An upright plastic strip closes the middle of a long slot in a robot's cabinet. It is held only at its two ends, and someone will lean on it. It needs a stiffener behind it, which also carries two sealing brushes.

Measure from the strip's centreline and back face.

- Strip: ABS, 607 mm long, 51 wide, 6 thick, grooved in front. Its end screws are 593 mm apart.
- The end fixings leave 578 mm free between them.
- A 50 N push at mid-length may move the strip 3 mm at most.
- One brush is glued along each side. Its back is 3 mm thick and 8 wide, and its bristles are 25 mm long. The tips must end 33 mm from the centreline.
- Moving links pass 27 mm either side of the centreline; behind the strip, 60 mm are free.
- 100 a year, dry indoor air.

Without help the strip would be hopeless: even at its full 6 mm, 50 N over 593 mm would bend ABS by more than 100 mm. A standard aluminium tube solves it with one saw cut at each end.

The brushes set the width. Tips at 33 mm, less 25 of bristle and 3 of back, leave 5 mm on each side of the centreline, so the tube is 10 mm wide. Its depth is 15 mm, which gives the 8 mm brush backs a full face to stick to, and the stiffness: with a 1.5 mm wall the second moment is 1,800 mm⁴, and 50 N moves it 50 × 593³ / (48 × 69,000 × 1,800) = 1.7 mm.

It is 575 mm long, 1.5 mm short of the fixing at either end. The 6063-T6 needs no finish indoors. Glue joins it to the strip.

The model, in FreeCAD:

```python
"""Strip backer, drawn where it stands in the robot: the strip's centreline is at x = 0, its back face at y = 94 and its mid-length at z = 661, with z up and +y into the cabinet."""

import FreeCAD as App
import Part
from FreeCAD import Vector

BOTH = (1, -1)
LIFT_RANGE = (-360, 140)
BEAM_TOP = 820
LIFT_ARM_Z = (-77, -21)
HUMP_Y = (88, 154)
FINGER_GAP = 26  # left at both ends of the lift's stroke; ISO 13854 asks 25
SLOT_Z = tuple(BEAM_TOP + edge + end - s * FINGER_GAP for edge, end, s in zip(LIFT_ARM_Z, LIFT_RANGE, BOTH))
STRIP_T = 6
STRIP_SEAT_H, BACKER_SIZE, BACKER_WALL = 15, (10, 15), 1.5


def span(width, centre=0):
    return centre - width / 2, centre + width / 2


def block(xs, ys, zs):
    """A box between limits."""
    return Part.makeBox(xs[1] - xs[0], ys[1] - ys[0], zs[1] - zs[0], Vector(xs[0], ys[0], zs[0]))


SLOT_MID, STRIP_L = sum(SLOT_Z) / 2, SLOT_Z[1] - SLOT_Z[0] - 1
BACKER_L = STRIP_L - 2 * STRIP_SEAT_H - 2

(width, depth), y = BACKER_SIZE, HUMP_Y[0] + STRIP_T + BACKER_SIZE[1] / 2
outer, inner = (
    block(span(width - inset), span(depth - inset, y), span(BACKER_L, SLOT_MID))
    for inset in (0, 2 * BACKER_WALL)
)

result = outer.cut(inner)
Part.show(result)
```
